An invoice machine drops finished sheets out of its front, and this part catches them for the clerk; 300 are needed a year. Sheets are 215 mm across and 140 mm long in the direction of travel. Measured from the centre line of the flat front face, at the height of the lower fixings, they leave the face 58 mm up. Four fixed shoulders, 5 mm across and 2 mm long under 8 mm heads, stand out of that face 160 mm to each side, at heights 0 and 45 mm. The part must carry 20 N anywhere, come off without tools, let a hand grip the whole stack, and stand out no more than 200 mm. It is in plain view in an office.

The tray must hang on four shoulders, stop sheets 140 mm long and let a hand in. I fold it from 1.5 mm DC01 steel, laser-cut and powder-coated, since 300 a year won't pay for a mould.

Inside it is 290 mm wide and 178 mm deep, so a sheet has 38 mm to spare lengthwise. The floor lies about 81 mm below the exit, which leaves room for a stack. The front stop is two panels with a gap of 100 mm at the floor, widening upward, and the floor is notched there, 60 mm back from the stop, so that fingers reach under a stack wherever it lies. A stack against the back wall ends 38 mm from the stop: a notch only 23.5 mm deep would miss it by 14.5 mm, and no finger would get under, while 60 mm puts fingers 22 mm under even that stack. Each panel has seven upright slots.

Ears at the sides carry keyholes: a 10 mm hole passes the 8 mm head, and the tray then drops 8 mm onto the shoulder in a 5.5 mm slot. Under load the tray tips about the feet of its ears, 65.5 mm below the upper shoulders. With 20 N at the front edge, 181 mm out, the two upper shoulders share 20 × 181 / 65.5 = 55 N; at a corner, nearly all of it falls on one. The tray's own 14.6 N, centred about 81 mm out, adds 14.6 × 81 / 65.5 = 18 N, shared by both.

The part in CadQuery (millimetres):

```python
"""Tray, in the machine's coordinates: x runs outward, y across and z up.

The front face lies at x = 498, its centre line at y = 221 and the lower fixings at z = 435.
"""

import math
import cadquery as cq

PANEL_T = 1.5
DEPTH = 498
TRAY_FRONT, TRAY_HALF, TRAY_FLOOR, TRAY_TOP, TRAY_BACK = 679, 146.5, 410.5, 531, 492
TRAY_SLOTS, TRAY_SLOT_PITCH, TRAY_HOOK_HALF, TRAY_HOOK_ZS = 7, 9, 160, (435, 480)
HOOK_D = 5
HOOK_HEAD = 8
HOOK_DROP = 8
MID = 221

t, bend = PANEL_T, 2 * PANEL_T
rear, front, foot = DEPTH + bend, TRAY_FRONT - bend, TRAY_FLOOR + bend
wall = MID + TRAY_HALF


def bent(plane, corner, u, v, length):
    """A sheet with one bend: legs u and v run from its outer corner, the thickness lies between them."""
    i, j = math.copysign(1, u), math.copysign(1, v)
    return (
        cq.Workplane(plane, origin=corner)
        .moveTo(u, 0)
        .lineTo(i * bend, 0)
        .tangentArcPoint((0, j * bend), relative=False)
        .lineTo(0, v)
        .lineTo(i * t, v)
        .lineTo(i * t, j * bend)
        .tangentArcPoint((i * bend, j * t), relative=False)
        .lineTo(u, j * t)
        .close()
        .extrude(length)
    )


# one half of the tray, from the centre line outward
floor = bent("YZ", (rear, wall, TRAY_FLOOR), -TRAY_HALF, bend + 5, front - rear)
back = bent("XZ", (DEPTH, wall - bend, TRAY_FLOOR), bend + 10, TRAY_BACK - TRAY_FLOOR, TRAY_HALF - bend)

# finger room, even under a stack at the back
finger_room = (
    cq.Workplane("XY", origin=(617.5, MID - 50, TRAY_FLOOR))
    .box(front + 1 - 617.5, 100, bend, centered=False)
    .edges("|Z and <X")
    .fillet(2)
)

side = (
    cq.Workplane("XZ", origin=(0, wall, 0))
    .polyline([(rear, foot), (front, foot), (front, TRAY_TOP), (582, TRAY_TOP), (rear, TRAY_BACK + 2)])
    .close()
    .extrude(t)
    .edges(cq.selectors.NearestToPointSelector((582, wall - t / 2, TRAY_TOP)))
    .fillet(20)
)
ear = bent("XY", (DEPTH, wall - t, foot + 1), bend + 5, t + 25, TRAY_BACK - 3 - (foot + 1))
front_flange = bent("XY", (TRAY_FRONT, wall, foot + 1), -(bend + 5), -6, TRAY_TOP - (foot + 1))

paper_stop = (
    cq.Workplane("YZ", origin=(TRAY_FRONT - t, 0, 0))
    .polyline([(wall - 3, TRAY_FLOOR), (MID + 50, TRAY_FLOOR), (MID + 83, TRAY_TOP), (wall - 3, TRAY_TOP)])
    .close()
    .extrude(t)
    .edges(cq.selectors.NearestToPointSelector((TRAY_FRONT - t / 2, MID + 50, TRAY_FLOOR)))
    .fillet(2)
    .edges(cq.selectors.NearestToPointSelector((TRAY_FRONT - t / 2, MID + 83, TRAY_TOP)))
    .fillet(5)
)

slots = (
    cq.Workplane("YZ", origin=(TRAY_FRONT - t, 0, 0))
    .pushPoints([(MID + TRAY_HALF - 8 - k * TRAY_SLOT_PITCH, 457) for k in range(TRAY_SLOTS)])
    .rect(3.6, 76)
    .extrude(t)
)

# keyholes
necks = (
    cq.Workplane("YZ", origin=(DEPTH, 0, 0))
    .pushPoints([(MID + TRAY_HOOK_HALF, z - HOOK_DROP / 2) for z in TRAY_HOOK_ZS])
    .slot2D(HOOK_DROP + HOOK_D, HOOK_D + 0.5, 90)
    .extrude(t)
)
heads = (
    cq.Workplane("YZ", origin=(DEPTH, 0, 0))
    .pushPoints([(MID + TRAY_HOOK_HALF, z - HOOK_DROP) for z in TRAY_HOOK_ZS])
    .circle(HOOK_HEAD / 2 + 1)
    .extrude(t)
)

half = (
    floor.union(back)
    .cut(finger_room)
    .union(side)
    .union(ear)
    .union(front_flange)
    .union(paper_stop)
    .cut(slots)
    .cut(necks)
    .cut(heads)
)

result = half.mirror("XZ", (0, MID, 0), union=True)
```
